A drone's fuselage has two thin shells, 93.6 mm wide inside, with the keel at height 267.2 and the deck at 403.8. Three identical cross frames are needed in each aircraft, 360 a year. Positions are x from the centre line and height z.

- Hold four 8 mm longerons at x ±37, z 318 and 371.
- Key onto a deck strip (neck 12 × 2, underside z 401.2), a keel strip (neck 10 × 2, underside 268.7) and two side stringers 2 mm thick at z 356 to 358, which enter 5 mm from each wall.
- Take a hatch block's 10 × 3 tenon at z 275.
- Seat a shelf tenon 36 wide on a sill at z 300.
- Pass leads at z 288 within 24 of centre, and 5 mm bundles and cooling air at x ±38, z 330 to 345.
- At the middle station, also pass two 5.5 mm battery leads at x ±14, z 310, and the bundles at x ±24, z 308.
- At the rear station, let air through a filter 60 wide, taped to the front face from z 281 to 398; it must cover the windows.
- Worst load: 53 N from two battery guides bonded to one face, in a 3.8 g gust.
- Damp air, −10 to 45 °C.

The frame keeps the shells in shape and locates everything that runs past it, so it is mostly accurate holes in a flat plate. Birch plywood 3 mm thick, laser-cut and varnished, gives all of them in one cut and takes glue on face and edge. The 53 N load is small for it.

The outline is 93.3 × 136.3 mm, a 0.15 mm glue gap inside the shells. Longeron holes are 8.3 mm, and the notches have 0.3 mm of play across the strips.

The main window is 54 × 70 mm, and its lower edge at z 300 is the sill for the shelf's tenon. A 52 × 10 mm window below passes the low leads, and four 10 mm holes at the sides take bundles and air. There is a third window, 54 × 14 mm, near the deck. At the rear station the filter covers all three windows, but it ends at x ±30 and the side holes begin at x ±33, so unfiltered air gets past it. There the four holes must be packed with filter foam, round the bundles too. The narrowest bridge is 2.5 mm, between the keel notch and the block's slot. One drawing serves all three stations, so each has the keel notch.

The part in build123d (millimetres):

```python
"""Bay frame, laid flat: the finished part has its heights (the brief's z) along y, and its thickness along z."""

import math
from functools import cache
from build123d import *

PORT = 1
UPPER, LOWER = 1, -1
BOND = 0.15  # glue line
PLAY = 2 * BOND  # in laser-cut and sintered holes and slots
SUBTRACT = Mode.SUBTRACT
BELLY, DECK, HUMP = 266, 405, 449
SHELL = 1.2
CROWN = 3  # degrees of draft on deck and keel
HULL = [
    (-729, 4, 329, 337, 3.4, 3.4), (-726, 12, 322, 344, 10, 10), (-721, 19, 315, 352, 16, 17),
    (-714, 25, 308, 359, 21, 23), (-704, 31, 301, 367, 25, 30), (-689, 38, 294, 375, 27, 37),
    (-669, 43, 286, 383, 27, 43), (-644, 46, 280, 390, 26, 46), (-619, 47, 275, 396, 23, 47),
    (-589, 48, 270, 400, 20, 48), (-550, 48, 267, 404, 15, 48), (-500, 48, BELLY, DECK, 13, 48),
    (330, 48, BELLY, DECK, 13, 48), (368, 47.5, BELLY, DECK, 13, 48), (448, 45.5, BELLY, HUMP, 56, 48),
    (520, 43, BELLY, HUMP, 48, 48), (600, 35, BELLY, HUMP, 33, 48), (660, 27, BELLY, HUMP, 26, 46),
    (705, 19, 267, HUMP, 22, 40), (730, 14, 271, 439, 24, 34), (748, 10, 281, 416, 26, 28),
    (762, 7, 293, 377, 22, 20), (773, 4, 312, 342, 9, 9)]
FAIRING = [(0, 0, 0), (3, 2, 7), (6, 8, 30), (8.5, 18, 56), (11, 29, 72), (15, 38, 80), (24, 46, 80), (36, 50, 80)]
STRAKE = (1, 1.6)  # factors on the nose's run forward, the last figure in each row of FAIRING, at the front and the rear wing
FAIRING_STATIONS, FAIRING_EDGE = (0, 3, 5.2, 6.8, 8.2, 9.6, 11.2, 13.4, 17, 22, 28, 36), 2.4
PLY = 3
BAY_FRAMES = (-354, -154, 184)
LONGERON_D = 8
LONGERON_X = 37
LONGERON_Z = (318, 371)
STRIP, STRIP_NECK, STRIP_RUN = (20, 2), 12, (-500, 355)
KEEL_STRIP_Z = 268.7
STRINGER = 10
STRINGER_Z = 356
GIMBAL_DECK = 300
LOOM_AT = (38, 330)
LOOM_HOLE = 10
BLOCK = (16, 10)
BLOCK_TENON = (10, 3)
BLOCK_Z = 270
SPAR_Y, SPAR_Z, DROOP, INCIDENCE = (-425, 461), (299, 295), (8, 0), (1, 0)
ROOT, NACELLE_AT = 54, (615, 751)  # along the spar
ROOT_FOIL = ((128, 12, 7.5), (280, 21, 13))
END_FOIL = (128, 12, 7.5)
SHOULDER, SHOULDER_RUN = 6, 80
FOIL = [(0, 0), (0.01, 0.25), (0.04, 0.48), (0.1, 0.7), (0.2, 0.89), (0.3, 0.98), (0.4, 1),
        (0.5, 0.97), (0.6, 0.87), (0.7, 0.72), (0.8, 0.52), (0.9, 0.28), (1, 0)]  # shares of chord and height
AXIS_AT, SPAR_RISE = 0.47, 2.3  # the spar's place on the chord, and above it
COVER_END = 34
SPLIT_GAP = 1


def wing_place(wing, side=PORT):
    return Pos(0, SPAR_Y[wing], SPAR_Z[wing]) * Rot(0, side * DROOP[wing], 0) * Rot(-INCIDENCE[wing], 0, 0)


def wing_end(wing):
    return NACELLE_AT[wing] - COVER_END - SPLIT_GAP


def between(rows, at):
    """The row at a station, on curves that pass through the rows and never overshoot them."""
    k = max(i for i in range(len(rows) - 1) if rows[i][0] <= at or i == 0)
    h = rows[k + 1][0] - rows[k][0]
    t = (at - rows[k][0]) / h

    def slope(i, c):
        p, q = ((rows[j + 1][c] - rows[j][c]) / (rows[j + 1][0] - rows[j][0]) for j in (max(i - 1, 0), min(i, len(rows) - 2)))
        return 2 * p * q / (p + q) if p * q > 0 else 0

    return (at, *((1 - t) ** 2 * ((1 + 2 * t) * rows[k][c] + t * h * slope(k, c))
                  + t * t * ((3 - 2 * t) * rows[k + 1][c] + (t - 1) * h * slope(k + 1, c)) for c in range(1, len(rows[0]))))


def hull_row(y, inset=0.0):
    """The fuselage's row at y, moved square to its surface by inset."""
    row, next_row = between(HULL, y), between(HULL, y + 0.1)
    rise = [(b - a) / 0.1 * way for a, b, way in zip(row[1:4], next_row[1:4], (1, -1, 1))]
    shift = inset * rise[0] / math.hypot(1, rise[0])
    side, low, high = (inset * math.hypot(1, m) - m * shift for m in rise)
    return y + shift, row[1] - side, row[2] + low, row[3] - high, row[4] - min(side, high), row[5] - min(side, low)


def hull_curves(y, inset=0.0):
    """Deck, corner, side and bilge of the port half, each as the poles of a curve."""
    y, half, keel, top, corner, bilge = hull_row(y, inset)
    fall, round_ = math.tan(math.radians(CROWN)), 0.45
    flat = max(half - corner, 0.1 * half)
    lead, edge = half - round_ * (half - flat), top - flat * fall
    curves = [[(0, top), (flat, edge)],
              [(flat, edge), (lead, top - lead * fall), (half, edge - round_ * corner), (half, edge - corner)],
              [(half, edge - corner), (half, keel + bilge)],
              [(half, keel + bilge), (half, keel + round_ * bilge), (0.62 * half, keel + 0.62 * half * fall), (0, keel)]]
    return [[Vector(x, y, z) for x, z in poles] for poles in curves]


def hull_side(y, inset=0.0):
    return [Edge.make_line(*poles) if len(poles) == 2 else Edge.make_bezier(*poles) for poles in hull_curves(y, inset)]


def hull_section(y, inset=0.0):
    side = hull_side(y, inset)
    return Wire(side + [e.mirror(Plane.YZ) for e in side[::-1]])


def foil_curve(x, chord, height, way, inset=0.0, lift=-SPAR_RISE, stations=len(FOIL), strake=0.0):
    """One face of the aerofoil, from the nose aft; inset moves it square to itself, strake draws its nose forward."""
    crest = max(FOIL, key=lambda row: row[1])[0]
    spots = [Vector(x, (u - AXIS_AT) * chord - strake * max(1 - u / crest, 0) ** 2, way * f * height) for u, f in FOIL]
    legs = [(b - a).normalized() for a, b in zip(spots, spots[1:])]
    ways = [Vector(0, 0, way), *((a + b).normalized() for a, b in zip(legs, legs[1:])), legs[-1]]
    points = [p + Vector(0, t.Z, -t.Y) * way * inset + Vector(0, 0, lift) for p, t in zip(spots, ways)]
    if inset > 0:
        points[-1] = Vector(x, spots[-1].Y - inset / abs(legs[-1].Z), lift)
    points, steps = points[:stations], [math.sqrt(u) for u, _ in FOIL[:stations]]
    ends = [Vector(0, 0, (points[1].Z - lift) / steps[1]), (points[-1] - points[-2]) / (steps[-1] - steps[-2])]
    return Edge.make_spline(points, ends, parameters=steps, scale=False)


def blunt_foil(x, chord, above, below, edge, lift=-SPAR_RISE, strake=0.0):
    """A whole aerofoil, grown all round by the radius of its trailing edge."""
    top, bottom = (foil_curve(x, chord, height, way, -edge, lift, strake=strake) for height, way in ((above, UPPER), (below, LOWER)))
    tail = Edge.make_bezier(top @ 1, top @ 1 + (top % 1) * edge, bottom @ 1 + (bottom % 1) * edge, bottom @ 1)
    return Wire([top, tail, bottom.reversed()])


def wing_row(wing, s):
    """Chord and heights of an inner wing at station s."""
    t = (s - ROOT) / (wing_end(wing) - ROOT)
    chord, above, below = (a + (b - a) * t for a, b in zip(ROOT_FOIL[wing], END_FOIL))
    return chord, above + SHOULDER * max(1 - (s - ROOT) / SHOULDER_RUN, 0) ** 2, below


@cache
def fairing(wing, inset=0.0):
    """The root fairing that grows out of the port shell."""
    chord, above, below = wing_row(wing, ROOT)
    sections = []
    for step in FAIRING_STATIONS:
        _, swell, run = between(FAIRING, step)
        size = chord - 2 + 1.4 * swell, above - 2 + swell, below - 1.6 + 0.15 * swell + step * math.tan(math.radians(DROOP[wing]))
        sections.append(blunt_foil(ROOT - step - 0.9 * inset, *size, FAIRING_EDGE - 0.85 * inset, strake=run * STRAKE[wing]))
    return Solid.make_loft(sections).moved(wing_place(wing))


def frame_outline(y, wing=None):
    """What fits inside the shells between y and y + PLY, laid flat; at a wing it runs out into both fairings."""
    narrow = min((y, y + PLY), key=lambda at: hull_row(at)[1:4:2])
    faces = [Face(hull_section(narrow, SHELL + BOND))]
    if wing is not None:
        ear = (fairing(wing, SHELL + BOND) & Face.make_rect(2 * HUMP, 2 * HUMP, Plane.XZ.offset(-y - PLY * (y > SPAR_Y[wing])))).face()
        faces += [ear, ear.mirror(Plane.YZ)]
    return [face.moved(Pos(0, 0, -face.center().Z)) for face in map(Plane.XZ.to_local_coords, faces)]


def side_wall(y):
    """How far out the stringers and shelves reach."""
    return hull_row(y, SHELL + BOND)[1]


STRIP_Z, KEEL_NECK = DECK - SHELL - 0.65 - STRIP[1], STRIP_NECK - 2
LOOM_HOLES = [(LOOM_HOLE, side * LOOM_AT[0], z) for side in (1, -1) for z in (LOOM_AT[1], LOOM_AT[1] + 15)]  # the upper ones pass the cooling air


def block_slot(z):
    return BLOCK_TENON[0] + PLAY, BLOCK_TENON[1] + PLAY, 0, z + BLOCK[1] / 2


y = BAY_FRAMES[0]
windows = [(26, 283, 293), (27, GIMBAL_DECK, 370), (27, 381, 395)]
holes = LOOM_HOLES
slots = [block_slot(BLOCK_Z)]
longerons = True
keel = True
wing = None

with BuildPart() as part:
    with BuildSketch():
        for face in frame_outline(y, wing):
            add(face)
        for half, low, high in windows:
            with Locations((0, (low + high) / 2)):
                RectangleRounded(2 * half, high - low, min(8, (high - low) / 2 - 1), mode=SUBTRACT)
        for d, x, z in holes:
            with Locations((x, z)):
                Circle(d / 2, mode=SUBTRACT)
        for width, height, x, z in slots:
            with Locations((x, z)):
                Rectangle(width, height, mode=SUBTRACT)
        if longerons:
            with Locations(*[(side * LONGERON_X, z) for side in (1, -1) for z in LONGERON_Z]):
                Circle((LONGERON_D + PLAY) / 2, mode=SUBTRACT)
        with Locations(*[(side * side_wall(y + PLY / 2), STRINGER_Z + STRIP[1] / 2) for side in (1, -1)]):
            Rectangle(STRINGER, STRIP[1] + PLAY, mode=SUBTRACT)
        if STRIP_RUN[0] < y < STRIP_RUN[1]:
            with Locations((0, STRIP_Z + 5 - BOND)):
                Rectangle(STRIP_NECK + PLAY, 10, mode=SUBTRACT)
        if keel:
            with Locations((0, KEEL_STRIP_Z + STRIP[1] + BOND - 5)):
                Rectangle(KEEL_NECK + PLAY, 10, mode=SUBTRACT)
    extrude(amount=PLY)

result = part.part
```
